- Job: covers the dust bin of a small floor-cleaning robot. The owner opens it with one finger at every emptying.
- Datum: centre of the round recess, heights from its seat. Front is 90°.
- Recess wall: radius 70.5 at the seat, 70.6 at height 5.5, where the lid's top should lie.
- Bin cover below: top at height 2.6. The bin may rise 0.5 at most.
- Catches: lips at radius 70.6, lower edge at −5.9, 7 wide, at 90°, 225° and 315°. Openings through the seat there are 8 wide, from radius 67.6 outward.
- Finger scoop in the recess's edge at 270°.
- Load: must stay shut upside down with 2 N of bin and dust on it.
- Indoor use, dusty hands.
- 200,000 a year.

Only 2.9 mm lies between the bin's cover and the top face, so the lid is a 1.8 mm plate with a grid of ribs 1 mm high. The ribs end 0.1 above the bin's cover and keep it down. Six short feet near the edge carry the plate on the seat. A radius of 70.2 leaves 0.4 all round.

The lid is moulded in ABS with its three clips in one piece. Each clip is 7 wide, 1.15 thick and about 10 long down to its barb, which reaches 0.55 past the lip. Strain on passing is 1.5 × 1.15 × 0.55 / 10.35² = 0.9%, low enough for daily use. The barb slopes both ways, at 45° on the holding side, so a finger in the scoop pulls it free. I estimate 5 N per clip, well over the 2 N load. The top also has a shallow 58 × 11 recess, backed underneath to keep the wall at 1.8.

The part in FreeCAD (millimetres):

```python
"""Lid. Origin on the floor, under the recess's centre; the recess's seat lies at z = 59.5, and +y is the front."""

import math
import FreeCAD as App
import Part
from FreeCAD import Vector

WALL = 1.8
DRAFT = 1.0
DECK_Z = 65.0
LID_R = 70.2
SEAT_R = 70.6
SEAT_Z = 59.5
LID_RECESS, LID_RECESS_Y = (58.0, 11.0), 39.3
LID_GRID, LID_CLIP_ANGLES = 30.0, (90, 225, 315)
LID_CLIP_W, LID_CLIP_T, LID_BARB, LID_CATCH_Z = 7.0, 1.15, 0.55, 53.6
ORIGIN = (0, 0)
Z_AXIS = Vector(0, 0, 1)


def rect(w, h, z, at=ORIGIN, r=0):
    """A rectangular wire at height z, centred on a point, with corners of radius r."""
    x, y = at
    dx, dy = w / 2 - r, h / 2 - r
    corners = [Vector(x + sx * dx, y + sy * dy, z) for sx, sy in ((1, 1), (-1, 1), (-1, -1), (1, -1))]
    if not r:
        return Part.makePolygon(corners + corners[:1])
    arcs = [Part.makeCircle(r, c, Z_AXIS, 90 * k, 90 * k + 90) for k, c in enumerate(corners)]
    edges = []
    for a, b in zip(arcs, arcs[1:] + arcs[:1]):
        edges += [a, Part.makeLine(a.valueAt(a.LastParameter), b.valueAt(b.FirstParameter))]
    return Part.Wire(edges)


def prism(w, h, z0, z1, at=ORIGIN, r=0, draft=DRAFT):
    """Extrudes a rectangle from z0 to z1; it narrows by the draft on the way."""
    start = rect(w, h, z0, at, r)
    if not draft:
        return Part.Face(start).extrude(Vector(0, 0, z1 - z0))
    d = abs(z1 - z0) * math.tan(math.radians(draft))
    end = rect(w - 2 * d, h - 2 * d, z1, at, r - d if r else 0)
    return Part.makeLoft([start, end], True, True)


def around(shape, angles):
    return [shape.rotated(Vector(0, 0, 0), Z_AXIS, a) for a in angles]


def make_lid():
    under, rib_z, catch_z = DECK_Z - WALL, DECK_Z - WALL - 1, LID_CATCH_Z - 0.05
    out, tip = LID_R + 0.15, SEAT_R + LID_BARB
    leg, ramp, root = out - LID_CLIP_T, SEAT_R - out, under + 0.3

    # The barb slopes both ways, so that a finger in the scoop frees the lid
    points = [(leg - 0.15, root), (out - 0.1, root), (out, catch_z + ramp), (tip, catch_z - LID_BARB),
              (tip, catch_z - LID_BARB - 0.3), (out, catch_z - 2.2), (leg + 0.05, catch_z - 2.2)]
    profile = Part.makePolygon([Vector(x, -LID_CLIP_W, z) for x, z in points + points[:1]])
    clip = Part.Face(profile).extrude(Vector(0, 2 * LID_CLIP_W, 0))
    clip = clip.common(prism(2 * LID_R + 10, LID_CLIP_W, root, catch_z - 2.2))

    p = Part.makeCylinder(LID_R, WALL, Vector(0, 0, under))
    p = p.makeFillet(0.5, [e for e in p.Edges if e.BoundBox.ZMin > DECK_Z - 0.01])

    lines = (-LID_GRID, 0, LID_GRID)
    ribs = [prism(1, 2 * LID_R, under, rib_z, (k, 0), draft=0) for k in lines]
    ribs += [prism(2 * LID_R, 1, under, rib_z, (0, k), draft=0) for k in lines]
    grid = ribs[0].multiFuse(ribs[1:]).common(Part.makeCylinder(LID_R - 2.5, under - rib_z, Vector(0, 0, rib_z)))
    pad = prism(LID_RECESS[0] + 2.4, LID_RECESS[1] + 2.4, under, rib_z, (0, LID_RECESS_Y), LID_RECESS[1] / 2 + 1.1, draft=0)
    p = p.multiFuse([grid, pad]).removeSplitter()

    p = p.cut(prism(*LID_RECESS, DECK_Z, DECK_Z - 1, (0, LID_RECESS_Y), LID_RECESS[1] / 2 - 0.1, 15))
    rim = [e for e in p.Edges if e.BoundBox.ZMin > DECK_Z - 0.01 and e.BoundBox.XLength < LID_RECESS[0]]
    p = p.makeFillet(0.6, rim)

    stops = around(prism(1.2, 6, under, SEAT_Z, (LID_R - 2, 0)), (45, 135, 195, 245, 295, 345))
    return p.multiFuse(stops + around(clip, LID_CLIP_ANGLES)).removeSplitter()


result = make_lid()
Part.show(result)
```
